- Trailing stop for a robot's swing axis, which turns 370°. A dog on the turning column throws this part over and drives it into a buffer at either end.
- Datum: the pivot axis and the part's inner face.
- Pivot: shoulder screw, 25 mm diameter, leaving 60.5 mm between spacer and head.
- Swing: 15° to each side of upright.
- Buffers: 80 mm diameter, 70 mm high, centred 247 mm from the pivot and 30 mm from the inner face. Each face stands 20 mm from the part's centre line when struck.
- Dog: lower edge 275 mm above the pivot, reaching 43.5 mm out from the inner face. Its foot begins at 312 mm.
- Impact: 1,550 J, rarely.
- Outdoors-like dust and damp; 300 needed yearly.

Taking 1,550 J over half the buffer's height gives 44 kN on average. I allow twice that, 89 kN. The dog strikes about 280 mm from the pivot. At the peak the half-crushed buffer has let the lever lean 8° further, so the dog bears about 290 mm out, 43 mm beyond the buffer, and the lever bends by about 3.3 kN m there. A section 40 mm wide and 60 mm deep along the pivot sees about 205 MPa, which quenched and tempered 42CrMo4 carries easily.

That section is a stock flat bar, so the lever is a sawn length with one reamed 25 mm eye. The bar must be bright drawn, or milled to 60 mm: a rolled one may be 1 mm over and would bind under the screw head. The 40 mm width puts both flanks at the buffers' faces, and 60 mm leaves 0.5 mm of end play under the screw head.

The top ends 309 mm above the pivot. It overlaps the dog by about 30 mm along the lever when struck, and still by 19 mm with the buffer half crushed, yet its corner passes 2 mm under the dog's foot.

The model, in CadQuery:

```python
"""Stop lever."""

import cadquery as cq

LEVER_WIDTH, LEVER_T, LEVER_ENDS = 40, 60, (-25, 309)
STOP_SHOULDER = (25, 80)

result = (
    cq.Workplane("XY")
    .center(0, sum(LEVER_ENDS) / 2)
    .rect(LEVER_WIDTH, LEVER_ENDS[1] - LEVER_ENDS[0])
    .extrude(LEVER_T)
    .cut(cq.Workplane("XY").circle(STOP_SHOULDER[0] / 2).extrude(LEVER_T))
)
```
